We need the lid over the dust bin of a round floor robot, 300,000 a year. Datum: body centre at floor level, y forward, z up.

It lies on a flat deck at z 75.5, with its top at z 80. The bin sits in an opening of the deck, x ±96 and y -66 to 15, with notches for its latches and hinges out to y -70.5 and 22. Its door stands up to z 76.7. Ahead of the lid is a fixed panel of radius 163, whose round outline the lid continues, 3 mm thick with its top at z 80 and its rear edge at y 60.45. A turret ring of 78.6 mm stands at (0, 60), under a cap of 69 mm that reaches z 97; the lid swings up past both.

Two hinges turn about y 67.4, z 74, and open 103 degrees. Their feet lie in deck slots 16.8 mm wide, end at z 73.5 and take 2.2 mm screws from below at x ±109, y 48.4 and 38.4; the screws' tips reach z 78. Magnets of 5 x 2 mm lie flush in the deck at (±90, -103).

The owner opens it with one fingertip at the rear, and may press on it with 20 N.

The hinge axis lies below and ahead of the seam, so the lid's front edge swings forward as it rises. A square edge would run into the fixed panel. I bevel it back from y 59.6 near the top to y 57.3 underneath. Every point of it is then at least 9.4 mm from the axis, and the panel's corner is 9.2 mm away.

ABS, injection moulded, gives the visible face, bosses and ribs in one shot. The plate is 3 mm thick, with 1.2 mm ribs that stand on the deck and carry a pressing hand. Over the bin no rib can stand: there the plate clears the bin's door by 0.3 mm, and a hand bends it until the door helps to carry the load. Bosses reach down to the hinge feet, with 1.8 mm pilots to z 78.5. Pockets hold magnets 0.2 mm above those in the deck.

At the rear a 60 mm wide undercut leaves 2.8 mm over the deck for a fingertip. The turret's opening is 80.4 mm, with a shallow scoop round it.

CAD program (build123d, mm):

```python
"""Lid."""

from math import acos, atan2, cos, degrees, hypot, radians, sin, tan
from build123d import *

SIDES = (1, -1)
DRAFT = 0.6
PLAY = 0.2
BOND = 0.06
SMALL_PILOT = 1.8
SMALL_BOSS = 5
PANEL_R = 163
SEAM_Y, SEAM = 60, 0.8
TURRET = (0, SEAM_Y)
TURRET_HOLE = 80.4
SCOOP_D, SCOOP_LENGTH, SCOOP_DEEP = 86, 28, 1.6
PANEL_TOP, PANEL_UNDER, PANEL_LIP = 80, 77, 76
RIM_TOP = 75.5
HINGE_X = 109
HINGE_Y = 67.4
HINGE_SCREWS = [(HINGE_X, HINGE_Y - 19), (HINGE_X, HINGE_Y - 29)]
HINGE_FOOT = (70.3, 73.5)
LID_MAGNET, LID_MAGNET_AT, LID_GRIP_W, LID_GRIP_H = (5, 2), (90, -103), 60, 2.8


def outline(points, r=0):
    face = Face(Wire.make_polygon(points))
    face = face if face.normal_at().Z > 0 else Face(Wire.make_polygon(points[::-1]))
    return face.fillet_2d(r, face.vertices()) if r else face


def rect(x0, x1, y0, y1, r=0):
    return outline([(x0, y0), (x1, y0), (x1, y1), (x0, y1)], r)


def tile(w, h, at=(0, 0), r=0):
    return rect(at[0] - w / 2, at[0] + w / 2, at[1] - h / 2, at[1] + h / 2, r)


def disc(d, at=(0, 0)):
    return Face(Wire.make_circle(d / 2, Plane((*at, 0))))


def discs(d, places):
    return [disc(d, at) for at in places]


def stadium(r0, r1, start, end):
    """Two circles and their outer tangents."""
    length, heading = hypot(end[0] - start[0], end[1] - start[1]), degrees(atan2(end[1] - start[1], end[0] - start[0]))
    a = degrees(acos((r0 - r1) / length))
    p, q = [polar(r0, heading + t, start) for t in (a, 180, -a)], [polar(r1, heading + t, end) for t in (-a, 0, a)]
    return Face(Wire([Edge.make_three_point_arc(*p), Edge.make_line(p[2], q[0]), Edge.make_three_point_arc(*q), Edge.make_line(q[2], p[0])]))


def polar(r, angle, about=(0, 0)):
    return about[0] + r * cos(radians(angle)), about[1] + r * sin(radians(angle))


def both(places):
    """The places on the right, then their mirror images."""
    return [(s * x, y) for s in SIDES for x, y in places]


def paired(sketch):
    return [sketch, sketch.mirror(Plane.YZ)]


def panel_profile():
    """The section of the top panels: a chamfered plate with a lip under its edge."""
    return outline([(0, PANEL_UNDER), (PANEL_R - 1.8, PANEL_UNDER), (PANEL_R - 1.8, PANEL_LIP), (PANEL_R, PANEL_LIP), (PANEL_R, PANEL_TOP - 1.2),
                    (PANEL_R - 2, PANEL_TOP), (0, PANEL_TOP)])


def prisms(sketch, z0, z1, draft=DRAFT, on=Plane.XY):
    """Each face of the sketch drawn from z0 to z1; it narrows on its way by the draft."""
    solids = []
    for face in [f for part in (sketch if isinstance(sketch, list) else [sketch]) for f in part.faces()]:
        solid = Solid.extrude(Pos(0, 0, z0) * face, (0, 0, z1 - z0))
        if draft:
            solid = solid.draft([f for f in solid.faces() if f.bounding_box().size.Z > 0.01], Plane((0, 0, z0), z_dir=(0, 0, z1 - z0)), draft)
        solids.append(on * solid)
    return solids


def prism(sketch, z0, z1, draft=DRAFT, on=Plane.XY):
    return prisms(sketch, z0, z1, draft, on)[0]


def pad(sketch, z0, z1, draft=DRAFT, on=Plane.XY):
    add(prisms(sketch, z0, z1, draft, on))


def plate(sketch, z0, z1, on=Plane.XY):
    """A straight extrusion."""
    extrude([on * Pos(0, 0, z0) * f for part in (sketch if isinstance(sketch, list) else [sketch]) for f in part.faces()], z1 - z0, dir=on.z_dir)


def opening(sketch, z0, z1, on=Plane.XY):
    """A straight cut."""
    extrude([on * Pos(0, 0, z0) * f for part in (sketch if isinstance(sketch, list) else [sketch]) for f in part.faces()], z1 - z0, dir=on.z_dir,
            mode=Mode.SUBTRACT)


def holes(d, places, mouth, end, draft=DRAFT, on=Plane.XY):
    """Round holes with a lead-in at the mouth; they narrow by the draft."""
    way, lead = (1 if end > mouth else -1), 0.3
    pin = spun(outline([(0, mouth), (d / 2 + lead, mouth), (d / 2, mouth + way * lead), (d / 2 - abs(end - mouth) * tan(radians(draft)), end), (0, end)]))
    add([on * Pos(*at) * pin for at in places], mode=Mode.SUBTRACT)


def bores(d, places, mouth, end, on=Plane.XY):
    """Straight holes with the same lead-in, here for the magnets."""
    holes(d, places, mouth, end, 0, on)


def spun(profile):
    """The solid that an (r, z) section sweeps about z."""
    return Solid.revolve(Plane.XZ * profile, 360, Axis.Z)


ALONG_X = Plane.YZ  # sketches in (y, z), drawn along x


def lid_bevel():
    edge = SEAM_Y - SEAM / 2
    return outline([(edge, PANEL_TOP - 0.8), (edge - 3.4, PANEL_LIP), (edge, PANEL_LIP)])


def lid_grip():
    """The room for a fingertip under the lid's rear edge"""
    top = RIM_TOP + LID_GRIP_H
    section = outline([(PANEL_R - 7, RIM_TOP), (PANEL_R + 1, RIM_TOP), (PANEL_R + 1, top), (PANEL_R - 3, top - 0.2), (PANEL_R - 7, PANEL_UNDER - 0.2)])
    return spun(section) & prism(rect(-LID_GRIP_W / 2, LID_GRIP_W / 2, -200, 0), RIM_TOP, PANEL_TOP, 0)


edge, low = SEAM_Y - SEAM / 2, PANEL_TOP - SCOOP_DEEP
with BuildPart() as part:
    revolve(Plane.XZ * panel_profile(), Axis.Z)
    # the front edge is undercut so that it swings up over the front panel
    opening([rect(edge, 200, PANEL_LIP, PANEL_TOP), lid_bevel()], -200, 200, ALONG_X)
    add(lid_grip(), mode=Mode.SUBTRACT)
    scoop = [(SCOOP_D / 2, SCOOP_LENGTH, PANEL_TOP), (SCOOP_D / 2 - 0.7, SCOOP_LENGTH, PANEL_TOP - 0.7), (TURRET_HOLE / 2 - 1, 1, low)]
    loft([Pos(0, 0, z) * stadium(r, r, (0, SEAM_Y + 5), (0, SEAM_Y - length)) for r, length, z in scoop], ruled=True, mode=Mode.SUBTRACT)
    opening(disc(TURRET_HOLE, TURRET), PANEL_UNDER, PANEL_TOP)
    # ribs that rest on the deck, the bosses of the hinges and the pockets of the magnets
    plate([tile(1.2, length, (s * x, y)) for s in SIDES for x, y, length in ((25, -112, 80), (75, -104, 64), (122, -30, 130))], RIM_TOP, PANEL_UNDER)
    ribs = [tile(1.6, 17, (HINGE_X + t * 6, HINGE_Y - 23.5)) for t in SIDES] + [tile(12, 1.6, at) for at in HINGE_SCREWS]
    pad(paired((Sketch() + ribs + discs(SMALL_BOSS, HINGE_SCREWS)).face()), PANEL_UNDER, HINGE_FOOT[1])
    holes(SMALL_PILOT, both(HINGE_SCREWS), HINGE_FOOT[1], PANEL_UNDER + 1.5)
    plate(discs(LID_MAGNET[0] + 3, both([LID_MAGNET_AT])), RIM_TOP + PLAY, PANEL_UNDER)
    bores(LID_MAGNET[0] + BOND, both([LID_MAGNET_AT]), RIM_TOP + PLAY, RIM_TOP + PLAY + LID_MAGNET[1])

result = part.part
```
